- The steering wheel of a hand-sized toy kart, turned by a child's fingertips about 60 degrees each way.
- It needs to be at least 20 mm across and easy to hold.
- Datum: the end face of the column's upper bearing. Beyond it the column, a cross axle 4.7 mm across with 1.8 mm ribs, sticks out 9.9 mm. The wheel is pushed on by hand, must turn the column without slip, and pulls off again.
- The column slopes 26 degrees from the horizontal. Where the wheel sits, its axis is 44 mm above the floor, and nothing on the kart may stand above 65 mm.
- Torque: 0.12 N m, with two fingers against the end stop.
- 200,000 a year.

I choose 24 mm across. At 0.12 N m the two fingers then push with 10 N in all, and the rim's top stays near 56 mm above the floor, well under 65.

The rim is 3.4 mm wide with a groove 1.2 mm deep, which gives fingertips an edge and also makes the piece usable as a pulley. Inside it a 1.4 mm web keeps the walls even, pierced by six 4.8 mm holes.

The cross hole keys the wheel to the column. It pinches two opposite rib tips by 0.05 mm, and a 1 mm slit through the hub, from one web hole to the opposite one, lets the halves spring apart. The hub is only as long as the rim is wide, so the grip along the column is light. I estimate 6 N, enough to stay on and easy to pull off.

ABS, injection moulded. Two jaws close round the rim to form the groove, which a straight pull would trap.

The model, in OpenSCAD:

```openscad
// Steering wheel. The origin is its middle, 3.5 mm beyond the end face of the column's upper bearing; z runs along the column.

$fn = 96;

PITCH = 8;
SOCKET = 4.8;  // the web's holes, 0.05 tight on a toy brick's stud
HOLE = 4.8;
AXLE = 4.7;  // the column, across the tips of its ribs
RIB = 1.8;  // and across one rib
GRIP = 0.05;  // a cross hole pinches two opposite rib tips
SLACK = 0.02;  // and clears the flanks, so that its ring springs oval
SLIT = 1;
SHANK = 6.5;  // the hub is 0.4 wider than this at its ends, and 0.8 wider at the web
PULLEY = 24;
PULLEY_W = 3.4;
PULLEY_GROOVE = 1.2;
PULLEY_LIP = 0.7;
PULLEY_WEB = 1.4;
PULLEY_HOLES = 6;
PULLEY_HOLES_R = 7.4;

// A body of revolution that is alike on both sides of z = 0, from the corners (radius, z) of its upper half.
module mirrored(half) {
    lower = [for (i = [len(half) - 1 : -1 : 0]) [half[i][0], -half[i][1]]];
    rotate_extrude()
        polygon(concat(lower, half));
}

// Tight on the tips of the ribs along y, and free of those along x.
module cross_hole() {
    width = RIB + SLACK;
    linear_extrude(PITCH, center = true)
        offset(r = -0.5) offset(delta = 0.5) {  // rounds the inside corners
            intersection() {
                square([PITCH, width], center = true);
                circle(d = HOLE);
            }
            intersection() {
                square([width, PITCH], center = true);
                circle(d = AXLE - GRIP);
            }
        }
}

module holes() {
    for (i = [0 : PULLEY_HOLES - 1])
        rotate(i * 360 / PULLEY_HOLES)
            translate([PULLEY_HOLES_R, 0, 0])
                cylinder(h = PITCH, d = SOCKET, center = true);
}

r = PULLEY / 2;
w = PULLEY_W / 2;
web = PULLEY_WEB / 2;
half = [
    [r - PULLEY_GROOVE, 0.3], [r, w - PULLEY_LIP], [r, w - 0.2], [r - 0.2, w], [r - 1.8, w],
    [r - 2, web], [SHANK / 2 + 0.4, web], [SHANK / 2 + 0.2, w], [0, w]
];

module wheel() {
    difference() {
        mirrored(half);
        holes();
        cube([2 * PULLEY_HOLES_R, SLIT, PITCH], center = true);  // a slit between two holes lets the hub spring
        cross_hole();
    }
}

wheel();
```
